The turret is the swivelling body of a palletizing robot. It sits on a reducer with a Ø344 mm output and eighteen M16 threads at 157 mm radius; that face, on the swivel axis, is the datum. The shoulder axis lies 240 mm ahead and 375 mm up. There, two drive plates with Ø330 spigots and fourteen M12 screws on Ø370 bolt to outer faces 230 mm either side. Each brings up to 12.3 kN m; the near one alone also carries the arm sideways. Two Ø386 hubs turn between them, out to 147 mm from the middle, and need end stops. An upright motor (Ø114.3 pilot, four M12 on Ø200) stands 162.5 mm from the swivel axis and drives a Ø265 gear in grease. A fixed cable tube, Ø100 where a Ø120 seal runs on it, rises through that gear on the swivel axis. Cables leave through both cheeks, and transport brackets bolt to pads on the flanks. A stop peg with a Ø88 flange, 292 mm out below the front, takes 84 kN sideways. 300 a year, indoors.

Everything the arm does passes through this body, and it needs gear room below, hub room above and two stiff cheeks. Ductile iron takes the shock of the stop without cracking, and at this volume a sand casting round two cores forms both rooms at once.

Under the drive plates' screws the cheeks are 38 mm thick, and 72 mm in a collar just outside each hub's circle; the cast wall outside the rings thins from about 58 mm at the deck to 35 mm higher up. Ahead of the shoulder axis the near one's cast wall is 34 mm thicker than that, about 92 mm at the deck, because the arm's sideways load goes through it alone. Each cheek ends in a Ø410 ring, faced and bored to Ø330.

Below, a Ø276 chamber encloses the gear with about 5.5 mm round its teeth, and a Ø556 skirt surrounds the reducer. A tongue at the front carries the peg in a sunk seat, so the flange's edge takes shear as well as its screws.

Ribs under the hubs carry polyurethane buffers for both links and are cored from below. Machined faces have 3 mm of stock. The seats are machined from below, from above and from both cheeks.

The model, in CadQuery:

```python
"""Turret."""

from math import cos, radians, sin, tan
import cadquery as cq

SHOULDER_OUT, SHOULDER_UP = 240, 700  # the shoulder axis from the swivel axis, and above the underside of the robot's base, which lies 325 below the datum
DRAFT, STOCK, LEAD_IN = 1.5, 3, 0.5
CAST_BREAK = 1.5  # what facing leaves of a cast-in chamfer
CAST_CHAMFER = STOCK + CAST_BREAK
PITCH = {3: 0.5, 4: 0.7, 5: 0.8, 6: 1, 8: 1.25, 10: 1.5, 12: 1.75, 16: 2, 20: 2.5}
CLEAR = {3: 3.4, 4: 4.5, 5: 5.5, 6: 6.6, 8: 9, 10: 11, 12: 13.5, 16: 17.5, 20: 24}


class Holes:
    """Into the plane, against its normal."""

    def __init__(self, plane, spots, d, depth, tapped=False):
        self.plane, self.spots, self.d, self.depth, self.tapped = plane, spots, d, depth, tapped


class Seat:
    """A bored seat with a lead-in."""

    def __init__(self, plane, d, depth):
        self.plane, self.d, self.depth = plane, d, depth


CENTRE = [(0, 0)]
WAYS = {"+X": (1, 0, 0), "-X": (-1, 0, 0), "+Y": (0, 1, 0), "-Y": (0, -1, 0), "+Z": (0, 0, 1), "-Z": (0, 0, -1)}


def facing(way, x=0, y=0, z=0):
    """The plane through a point that looks that way; its x is the piece's X, or Y on an end face."""
    return cq.Plane(origin=(x, y, z), xDir=WAYS["+Y" if "X" in way else "+X"], normal=WAYS[way])


def polar(radius, angle):
    return radius * cos(radians(angle)), radius * sin(radians(angle))


def circle_of(d, count, first=0):
    return [polar(d / 2, first + 360 * k / count) for k in range(count)]


def grid(xs, ys):
    return [(x, y) for x in xs for y in ys]


def both(*sizes):
    return [side * size for size in sizes for side in (-1, 1)]


MOTOR_PILOT, MOTOR_CIRCLE = 114.3, 200
SWIVEL_MOTOR_ANGLE = 220
SWIVEL_BOLTS = [polar(157, a) for a in (*range(-52, 53, 13), *range(180, 89, -15), 255, 270)]  # clear of the motor and the cheeks
SWIVEL_CARRIER, SWIVEL_FLANGE_TOP = 344, 75
GEAR_MODULE, SWIVEL_PINION_TEETH, CENTRE_GEAR_TEETH = 2.5, 26, 104
TUBE_SEAL_D = 120
NECK_H = 250
PEG_R = 292
PEG_FLANGE, PEG_FLANGE_T, PEG_BOLTS = 88, 14, circle_of(69, 8, 22.5)
TURRET_UP = NECK_H + SWIVEL_FLANGE_TOP
SHOULDER_Z = SHOULDER_UP - TURRET_UP
RIM_D, RIM_LOW, RIM_TOP, DECK_Z, MOTOR_Z = 556, -48, -12, 75, 115
CHEEK_D, DRUM_IN, CHEEK_IN, CHEEK_OUT = 410, 158, 192, 230
CHEEK_ROOM = [(-240, CHEEK_IN, 188), (500, CHEEK_IN), (500, -DRUM_IN), (SHOULDER_OUT, -DRUM_IN), (SHOULDER_OUT, -CHEEK_IN), (-240, -CHEEK_IN, 188)]
TURRET_ROWS = [(-20, -267, 272, 265, 262, 260), (45, -266, 326, 256, 253, 135), (125, -264, 374, 241, 238, 50),
               (205, -262, 392, 229, 226, 32), (290, -260, 398, 227, 224, 24), (380, -258, 400, 226, 223, 22)]
TURRET_ROOM = [(-10, -233, 236, 232, 228, 226), (54, -232, 302, 226, 222, 100)]
SWOOP = [(-300, 123), (-92, 123, 57), (8, 353, 19), (55, 367), (55, 420), (-300, 420)]
TONGUE_TIP = facing("+X", 437, 0, -25)
TONGUE = [(150, -215), (330, -42, 120), *[(TONGUE_TIP.origin.x, y, 8) for y in both(22)], (330, 42, 120), (150, 215)]
PEG_SEAT, PEG_PAD_D = Seat(facing("-Z", PEG_R, 0, RIM_LOW - 1), PEG_FLANGE, PEG_FLANGE_T), 108
PEG_TAPS = Holes(facing("-Z", PEG_R, 0, RIM_LOW - 1 + PEG_FLANGE_T), PEG_BOLTS, 8, 13, True)
SWIVEL_GEARS_APART = GEAR_MODULE * (SWIVEL_PINION_TEETH + CENTRE_GEAR_TEETH) / 2
SWIVEL_MOTOR_AT = polar(SWIVEL_GEARS_APART, SWIVEL_MOTOR_ANGLE)
SWIVEL_MOTOR_SEAT = Seat(facing("+Z", *SWIVEL_MOTOR_AT, MOTOR_Z), MOTOR_PILOT, 10)
SWIVEL_MOTOR_TAPS = Holes(SWIVEL_MOTOR_SEAT.plane, circle_of(MOTOR_CIRCLE, 4), 12, 22, True)
MOTOR_PAD, MOTOR_PAD_R = 182, 25
TURRET_PILOT = Seat(facing("-Z", z=-8), SWIVEL_CARRIER, 8)
CHAMBER_D, CHAMBER_H = 276, 53
TURRET_SEAL_SEAT = Seat(facing("-Z", z=CHAMBER_H), TUBE_SEAL_D, 14)
TURRET_HOLES = Holes(facing("+Z", z=DECK_Z - 5), SWIVEL_BOLTS, CLEAR[16], DECK_Z - 5)
TURRET_SPOTS = Holes(facing("+Z", z=MOTOR_Z + STOCK), SWIVEL_BOLTS, 32, MOTOR_Z + STOCK - DECK_Z + 5)
CHEEK_BOLTS = [polar(185, half + 25 * k) for half in (90, 270) for k in range(-3, 4)]
CHEEK_FACES = [facing("-Y", SHOULDER_OUT, -CHEEK_OUT, SHOULDER_Z), facing("+Y", SHOULDER_OUT, CHEEK_OUT, SHOULDER_Z)]
CHEEK_BORE = 330
LEAD_HOLE, LEAD_HOLE_D = (123, 158), 48
BUFFER_L = 100
BUFFER_W = 36
BUFFER_H = 55
BUFFER_BOLTS = grid(both(32), [0])
BUFFER_R, BUFFER_ANGLE, STOP_Y, POST_W = 215, 21, 90, 70  # each buffer squarely faces a stop lug on its hub, so many degrees from straight down
POST_FACES = [cq.Plane(cq.Location((SHOULDER_OUT, 0, SHOULDER_Z)) * cq.Location((0, 0, 0), (0, 1, 0), -side * BUFFER_ANGLE)
                       * cq.Location(facing(way, -side * BUFFER_H, y, -BUFFER_R)))
              for way, side in (("-X", -1), ("+X", 1)) for y in both(STOP_Y)]
POST_POCKETS, POST_POCKET_SIZE, POST_POCKET_TOP = grid([SHOULDER_OUT], both(130)), (32, 140), 122  # each post is cored from below
TURRET_PADS = [(-28, 58, 263, 44, 84, grid([0], both(24))), (112, 52, 261, 86, 44, grid(both(22), [0])), (254, 116, 254, 92, 84, grid(both(28), both(25)))]
TURRET_GREASE = Holes(facing("+Z", z=DECK_Z), [(-70, 85), (100, -45)], 8, DECK_Z - CHAMBER_H, True)
TURRET_DRAINS = Holes(facing("+Z", z=DECK_Z), [polar(215, a) for a in (-42, -26, 26, 42, 135, 160, 185)], 8, DECK_Z - CHAMBER_H)
BRACKET_TAPS = Holes(facing("+Z", 45, 0, DECK_Z).rotated((0, 0, -90)), grid([0], (48, 76)), 8, 12, True)
DECK_CLIP_FACES = [facing("+Z", x, y, DECK_Z).rotated((0, 0, turn)) for x, y, turn in ((-20, 70, 0), (80, -100, 90), (80, 100, 90))]
RATING_FACE = cq.Plane(origin=(-132, -231, 35), xDir=(*polar(1, -28), 0), normal=(*polar(1, -118), 0.12))
RATING_SIZE = (80, 42)
HUB_D = 386
DECK_LOOM_D = 13


def clip_hole(plane, bundle):
    """The tapped hole of a cable clip whose cable runs along the plane's x."""
    return Holes(plane, [(0, bundle / 2 + 9)], 6, 10, True)


def outline(points, plane):
    """A closed wire through corners (x, y), or (x, y, radius) where they are rounded."""
    path = cq.Workplane(plane)
    for k, (x, y, *rounded) in enumerate(points):
        corner = start = cq.Vector(x, y, 0)
        if rounded:
            radius = rounded[0]
            before, after = [(cq.Vector(*points[j][:2], 0) - corner).normalized() for j in (k - 1, (k + 1) % len(points))]
            half = before.getAngle(after) / 2
            start = corner + before * (radius / tan(half))
            middle = corner + (before + after).normalized() * (radius / sin(half) - radius)
            end = corner + after * (radius / tan(half))
        path = path.lineTo(start.x, start.y) if k else path.moveTo(start.x, start.y)
        if rounded:
            path = path.threePointArc((middle.x, middle.y), (end.x, end.y))
    return path.close()


def oblong(plane, width, height, radius, turn=0):
    x, y = width / 2, height / 2
    return outline([(-x, -y, radius), (x, -y, radius), (x, y, radius), (-x, y, radius)], plane.rotated((0, 0, turn)))


def discs(plane, d, spots=CENTRE):
    return cq.Workplane(plane).pushPoints(spots).circle(d / 2)


def loft(*sections):
    return cq.Workplane(obj=cq.Solid.makeLoft([section.val() for section in sections]))


def spin(profile, plane):
    """Revolves corners (radius, height) about the plane's normal."""
    return outline(profile, cq.Plane(plane.origin, plane.xDir, plane.yDir * -1)).revolve(360, (0, 0, 0), (0, 1, 0))


def drill(casting, *patterns):
    """Plain holes, or threads at their major diameter with the tap drill three pitches deeper."""
    for holes in patterns:
        casting = casting.cut(discs(holes.plane, holes.d, holes.spots).extrude(-holes.depth))
        if holes.tapped:
            casting = casting.cut(discs(holes.plane, tap_drill(holes.d), holes.spots).extrude(-(holes.depth + 3 * PITCH[holes.d])))
    return casting


def tap_drill(d):
    return round(d - PITCH[d] + 0.01, 1)


def bore(casting, *seats):
    for seat in seats:
        radius = seat.d / 2
        casting = casting.cut(spin([(0, -seat.depth), (radius, -seat.depth), (radius, -LEAD_IN), (radius + LEAD_IN, 0), (0, 0)], seat.plane))
    return casting


def face_off(casting, plane, d, height=12):
    """Takes the machining stock off a round face."""
    return casting.cut(discs(plane, d).extrude(height))


def cast_corner(radius, stock):
    """Two corners of a flange's profile: a chamfer that runs from the stock on its face to below the finished face."""
    return [(radius - stock - CAST_BREAK, stock), (radius, -CAST_BREAK)]


def lean(height):
    return abs(height) * tan(radians(DRAFT))


def blend(casting, feature, radius=2):
    """Adds a feature and rounds the corner where it meets the rest."""
    old = cq.Compound.makeCompound(casting.edges().vals() + feature.edges().vals())

    def is_new(edge):
        return old.distance(cq.Vertex.makeVertex(*edge.positionAt(0.4).toTuple())) > 0.01

    return casting.union(feature).edges().filter(is_new).fillet(radius)


def buffer_taps(face):
    return Holes(face, BUFFER_BOLTS, 8, 13, True)


def turret_pad_taps(side):
    return [Holes(facing("-Y" if side < 0 else "+Y", x, side * out, z), spots, 10, 12, True) for x, z, out, _, _, spots in TURRET_PADS]


def turret_section(z, rear, front, half, rear_r, front_r):
    return outline([(rear, -half, rear_r), (front, -half, front_r), (front, half, front_r), (rear, half, rear_r)], facing("+Z", z=z))


def turret_tongue():
    tongue = outline(TONGUE, facing("+Z", z=TONGUE_TIP.origin.z - 12)).extrude(24)
    return tongue.intersect(outline([(0, -11.5), (230, -7), (230, 7), (0, 11.5), (-230, 7), (-230, -7)], TONGUE_TIP).extrude(-300))


def peg_pad():
    """A round pad, drafted both ways from the middle plane."""
    reach, low = PEG_PAD_D, PEG_SEAT.plane.origin.z - STOCK
    top = low + 26
    section = [(0, low), (reach, low + lean(reach)), (reach, top - lean(reach)), (0, top), (-reach, top - lean(reach)), (-reach, low + lean(reach))]
    pad = outline(section, facing("+X", PEG_R - reach)).extrude(2 * reach)
    return pad.intersect(discs(facing("-Z", PEG_R, 0, PEG_SEAT.plane.origin.z + 30), PEG_PAD_D).extrude(60))


def turret_outside():
    turret = loft(*[turret_section(*row) for row in TURRET_ROWS])
    for y in both(RIM_D / 2):
        turret = turret.cut(loft(outline(SWOOP, facing("-Y")), outline([(x + lean(y), z - lean(y), *r) for x, z, *r in SWOOP], facing("-Y", y=-y))))
    rim = spin([(0, RIM_LOW), (RIM_D / 2, RIM_LOW, 5), (RIM_D / 2, RIM_TOP, 7), (RIM_D / 2 - 22, RIM_TOP + 9), (0, RIM_TOP + 9)], facing("+Z"))
    turret = blend(turret, rim, 8)
    turret = blend(turret, turret_tongue())
    turret = turret.union(peg_pad())
    out = CHEEK_OUT + STOCK
    cheek = [(0, out), *[(r, CHEEK_OUT + z) for r, z in cast_corner(CHEEK_D / 2, STOCK)]]
    turret = turret.union(spin([*[(r, -z) for r, z in cheek], (CHEEK_D / 2 + lean(out), 0), *reversed(cheek)], facing("-Y", SHOULDER_OUT, 0, SHOULDER_Z)))
    for side in (-1, 1):
        for taps, (_, _, _, width, height, _) in zip(turret_pad_taps(side), TURRET_PADS):
            root = oblong(taps.plane, width + 16, height + 16, 18).translate(taps.plane.zDir * -60)
            turret = blend(turret, loft(oblong(taps.plane, width, height, 10), root))
    rating = [oblong(RATING_FACE, *[size + rim for size in RATING_SIZE], rim / 2 + 2).translate((0, y, 0)) for y, rim in ((0, 6), (20, 20))]
    return turret.union(loft(*rating))


def stop_post(plane):
    """The section of the rib under a hub that carries its two buffers."""
    flank = [POST_FACES[-1].toWorldCoords((0, v, 0)) for v in both(BUFFER_W / 2 + 3)]
    side = [(POST_W / 2, DECK_Z), *[(p.x - SHOULDER_OUT, p.z) for p in flank]]
    return outline([(SHOULDER_OUT + x, z) for x, z in side] + [(SHOULDER_OUT - x, z) for x, z in reversed(side)], plane)


def turret_top_core():
    """The room between the cheeks, the tub round the swivel motor's pad, and the ways through the cheeks."""
    core = outline(CHEEK_ROOM, facing("+Z", z=DECK_Z)).extrude(SHOULDER_Z - DECK_Z + CHEEK_D / 2 + 40)
    pad_plane = facing("+Z", *SWIVEL_MOTOR_AT, MOTOR_Z - CAST_BREAK)
    for height, taper in ((DECK_Z - MOTOR_Z, 0), (CAST_CHAMFER, 45)):
        core = core.cut(oblong(pad_plane, MOTOR_PAD - 4, MOTOR_PAD - 4, MOTOR_PAD_R, turn=45).extrude(height, taper=taper))
    inner = DRUM_IN - CHEEK_OUT
    for face in CHEEK_FACES:
        core = core.cut(spin([(HUB_D / 2 - 4, 0), (HUB_D / 2 - 4, inner), (CHEEK_D / 2 + 4, inner), (CHEEK_D / 2 + 6, 0)], face))
    core = core.union(discs(facing("-Y", SHOULDER_OUT, CHEEK_IN, SHOULDER_Z), HUB_D - 3).extrude(2 * CHEEK_IN))
    for y in (BUFFER_L / 2 - STOP_Y + 2, CHEEK_IN):
        core = core.cut(stop_post(facing("-Y", y=y)).extrude(CHEEK_IN - STOP_Y + BUFFER_L / 2 + 2))
    out = CHEEK_OUT + STOCK
    core = core.union(discs(facing("-Y", SHOULDER_OUT, out, SHOULDER_Z), CHEEK_BORE - 2 * STOCK).extrude(2 * out))
    for way in ("-Y", "+Y"):
        core = core.union(spin([(0, 0), (LEAD_HOLE_D / 2 + 6, 0), (LEAD_HOLE_D / 2 - 1, 270), (0, 270)], facing(way, LEAD_HOLE[0], 0, LEAD_HOLE[1])))
    return core


def turret_under_core():
    """The skirt round the reducer, the lightening groove, the pockets in the buffer posts, the gear chamber and the pinion's well."""
    roof = TURRET_PILOT.plane.origin.z
    pilot = TURRET_PILOT.d / 2 - STOCK
    groove = (
        outline([(193, roof - 4), (400, roof - 4), (400, CHAMBER_H), (195, CHAMBER_H, 6)], facing("-Y"))
        .revolve(326, (0, 0, 0), (0, 1, 0))
        .rotate((0, 0, 0), (0, 0, 1), SWIVEL_MOTOR_ANGLE + 17)
    )
    core = loft(*[turret_section(*row) for row in TURRET_ROOM]).intersect(groove)
    for x, y in POST_POCKETS:
        pocket = oblong(facing("+Z", x, y, CHAMBER_H - 1), *POST_POCKET_SIZE, 14).extrude(POST_POCKET_TOP - CHAMBER_H + 1, taper=2 * DRAFT)
        core = core.union(pocket.faces(">Z").edges().fillet(8))
    core = core.union(spin([(0, RIM_LOW - 40), (244, RIM_LOW - 40), (240, roof, 8), (pilot, roof), (pilot, -STOCK), (CHAMBER_D / 2 + 1, -STOCK),
                            (CHAMBER_D / 2, CHAMBER_H, 4), (54, CHAMBER_H), (54, DECK_Z), (0, DECK_Z)], facing("+Z")))
    return core.union(spin([(0, 14), (42, 14, 4), (52, MOTOR_Z + 30), (0, MOTOR_Z + 30)], facing("+Z", *SWIVEL_MOTOR_AT)))


def cheek_seat(face):
    return Seat(face, CHEEK_BORE, CHEEK_OUT - CHEEK_IN + 1)


def cheek_taps(face):
    return Holes(face, CHEEK_BOLTS, 12, 24, True)


def cheek_vents(face):
    return Holes(face, CHEEK_BOLTS, 8, CHEEK_OUT - CHEEK_IN)


turret = turret_outside().cut(turret_top_core()).cut(turret_under_core())
turret = turret.cut(oblong(SWIVEL_MOTOR_SEAT.plane, MOTOR_PAD, MOTOR_PAD, MOTOR_PAD_R, turn=45).extrude(60))
for face in CHEEK_FACES:
    turret = face_off(turret, face, CHEEK_D + 4)
    turret = bore(turret, cheek_seat(face))
    turret = drill(turret, cheek_taps(face), cheek_vents(face))
turret = face_off(turret, PEG_SEAT.plane, PEG_PAD_D + 4)
turret = bore(turret, TURRET_PILOT, TURRET_SEAL_SEAT, SWIVEL_MOTOR_SEAT, PEG_SEAT)
turret = drill(turret, TURRET_SPOTS, TURRET_HOLES, SWIVEL_MOTOR_TAPS, TURRET_GREASE, TURRET_DRAINS, BRACKET_TAPS,
               *map(buffer_taps, POST_FACES), *turret_pad_taps(-1), *turret_pad_taps(1))
turret = drill(turret, PEG_TAPS, *[clip_hole(plane, DECK_LOOM_D) for plane in DECK_CLIP_FACES])

result = turret
```
